Please design the cover for the open end of a robot's elbow, where the motor goes in.

Datum is the elbow axis, x forward and z up. The rim of the cast barrel is flat. Outside, it is round at the back with 84 mm radius, flat on top at z = 84, flat in front at x = 134, and its underside rises forward at 39°. The two front corners are rounded, with a radius of about 22 mm at the top and 8 mm at the bottom. The wall is about 7 mm thick there, and screw bosses can be cast inside it wherever you want them. A rubber gasket, 0.5 mm thick, lies on the rim. The motor's tail ends 4 mm behind the rim, so the cover can't reach in.

There is no load but the gasket's. It must keep dust out (IP50), look tidy on a painted arm, and come off for motor service. Yearly need: 300.

With the motor 4 mm behind the rim and nothing to carry, a flat sheet is enough. It is 5052-H32, 3 mm thick, laser cut to the rim's own outline, so that the two run flush. Only the bottom front corner is rounder than the rim's, at 10 mm, which leaves the lid about 0.2 mm short there, too little to show.

Six M4 screws go into bosses along the wall, no more than 109 mm apart, to press the gasket all round. They are countersunk. The heads need about 2.2 mm of depth, so they lie flush in the 3 mm sheet and leave a smooth face.

The countersinks are drilled in a jig after the laser. The lid is then tumbled, which rounds its edges for the paint, and sprayed with the arm's colour. It needs no bending and no tool of its own.

CAD program (build123d, mm):

```python
"""Elbow lid, drawn flat: the origin is on the elbow axis, x is forward and y is up (the brief's z).

The outer face lies on z = 0, and z runs inward to the gasket.
"""

import math
from typing import NamedTuple
from build123d import *

PITCH = {3: 0.5, 4: 0.7, 5: 0.8, 6: 1, 8: 1.25, 10: 1.5, 12: 1.75}
TAP_DRILL = {3: 2.5, 4: 3.3, 5: 4.2, 6: 5, 8: 6.8, 10: 8.5, 12: 10.2}
CLEARANCE = {3: 3.4, 4: 4.5, 5: 5.5, 6: 6.6, 8: 9, 10: 11, 12: 13.5}
COUNTERBORE = {3: 6.5, 4: 8, 5: 9.5, 6: 11, 8: 15, 10: 18, 12: 24}
SUNK_HEAD, DRILL_POINT = 2.24, 140  # ISO 10642 head over its thread; carbide drills


def way(side):
    return Vector(*(float(side[0] + "1") * (side[1] == axis) for axis in "XYZ"))


def point(side, at, u=0, v=0):
    """A point at that level along the side's axis; u and v are the other two coordinates, in the order x, y, z."""
    return Vector({"X": (at, u, v), "Y": (u, at, v), "Z": (u, v, at)}[side[-1]])


def seat(side, at=0, u=0, v=0):
    """A place on a face, with z pointing out to that side."""
    return Plane(point(side, at, u, v), (0, 1, 0) if side[1] == "X" else (1, 0, 0), way(side)).location


def eased(corners):
    """Each corner (u, v, size) as the points of its round (size over 0) or its chamfer (under 0)."""
    runs = []
    for before, corner, after in zip(corners[-1:] + corners[:-1], corners, corners[1:] + corners[:1]):
        p, size = Vector(corner[:2]), sum(corner[2:])
        back, on = (Vector(before[:2]) - p).normalized(), (Vector(after[:2]) - p).normalized()
        if size > 0:
            half = math.radians(back.get_angle(on)) / 2
            reach = size / math.tan(half)
            runs.append([p + back * reach, p + (back + on).normalized() * (size / math.sin(half) - size), p + on * reach])
        else:
            runs.append([p - back * size, p - on * size] if size else [p])
    return runs


def anticlockwise(corners):
    area = sum(a[0] * b[1] - a[1] * b[0] for a, b in zip(corners, corners[1:] + corners[:1]))
    return corners if area > 0 else corners[::-1]


def outline(corners):
    runs = eased(anticlockwise(corners))
    with BuildSketch() as shape:
        with BuildLine():
            for run, following in zip(runs, runs[1:] + runs[:1]):
                if len(run) > 1:
                    (ThreePointArc if len(run) == 3 else Line)(*run)
                if (run[-1] - following[0]).length > 1e-5:
                    Line(run[-1], following[0])
        make_face()
    return shape.sketch


def radii(profile):
    return [(d / 2, *rest) for d, *rest in profile]


def turned(profile):
    """A profile of (diameter, z, round or chamfer) corners, revolved about z."""
    with BuildPart() as shape:
        revolve(Plane.XZ * outline(radii(profile)), Axis.Z)
    return shape.part


class Holes(NamedTuple):
    """Holes drilled from one side: plain, tapped, reamed or sunk; recess is a counterbore's depth, fine a fine thread's pitch."""
    side: str
    at: float
    spots: list
    size: float
    depth: float
    kind: str = "plain"
    recess: float = 0
    frames: tuple = (Location(),)
    fine: float = 0

    @property
    def drill(self):
        if self.fine:
            return self.size - self.fine
        return round(self.size - 0.2, 1) if self.kind == "reamed" else (TAP_DRILL if self.kind == "tapped" else CLEARANCE)[self.size]

    @property
    def drilled(self):
        return self.depth + (3 * (self.fine or PITCH[self.size]) if self.kind == "tapped" else self.kind == "reamed")

    def seats(self, grip=0):
        return [frame * seat(self.side, self.at, *spot) * Pos(0, 0, grip) for frame in self.frames for spot in self.spots]

    def cutters(self):
        if self.kind in ("tapped", "reamed"):
            mouth = [(self.size, 0), (self.size, -self.depth), (self.drill, -self.depth)]
        elif self.kind == "sunk":
            mouth = [(SUNK_HEAD * self.size, 0), (self.drill, (self.drill - SUNK_HEAD * self.size) / 2)]
        elif self.recess:
            mouth = [(COUNTERBORE[self.size], 0), (COUNTERBORE[self.size], -self.recess), (self.drill, -self.recess)]
        else:
            mouth = [(self.drill, 0)]
        tip = self.drilled + self.drill / 2 / math.tan(math.radians(DRILL_POINT / 2))
        hole = turned([(0, 0.5), (mouth[0][0], 0.5), *mouth, (self.drill, -self.drilled), (0, -tip)])
        return [place * hole for place in self.seats()]


def machine(*features):
    for feature in features:
        add(feature.cutters(), mode=Mode.SUBTRACT)


def plate(corners, thickness, *cutouts):
    """A flat piece from z = 0 up, less its cut-outs."""
    extrude(outline(corners), thickness, dir=(0, 0, 1))
    for cutout in cutouts:
        extrude(outline(cutout), thickness, dir=(0, 0, 1), mode=Mode.SUBTRACT)


BARREL_R = 86
BARREL_FRONT = 136
SLANT = 39
ELBOW_LID_T = 3


def egg(radius, front, corner):
    """The barrel's section: round about the elbow axis, with a flat top, a flat front and a slanted underside."""
    slope, turn = math.tan(math.radians(SLANT)), math.cos(math.radians(SLANT))
    return [(-radius, radius, radius), (-radius, -radius * slope - radius / turn, radius), (front, front * slope - radius / turn, 10), (front, radius, corner)]


ELBOW_LID_OUTLINE = egg(BARREL_R - 2, BARREL_FRONT - 2, 22)
ELBOW_LID_SPOTS = [(0, 77), (88, 77), (127, 42), (88, -27), (0, -77), (-77, 0)]
ELBOW_LID_HOLES = Holes("-Z", 0, ELBOW_LID_SPOTS, 4, ELBOW_LID_T + 1, "sunk")


def flat_piece(corners, thickness, cutouts=(), *features):
    with BuildPart() as piece:
        plate(corners, thickness, *cutouts)
        machine(*features)
    return piece.part


result = flat_piece(ELBOW_LID_OUTLINE, ELBOW_LID_T, (), ELBOW_LID_HOLES)
```
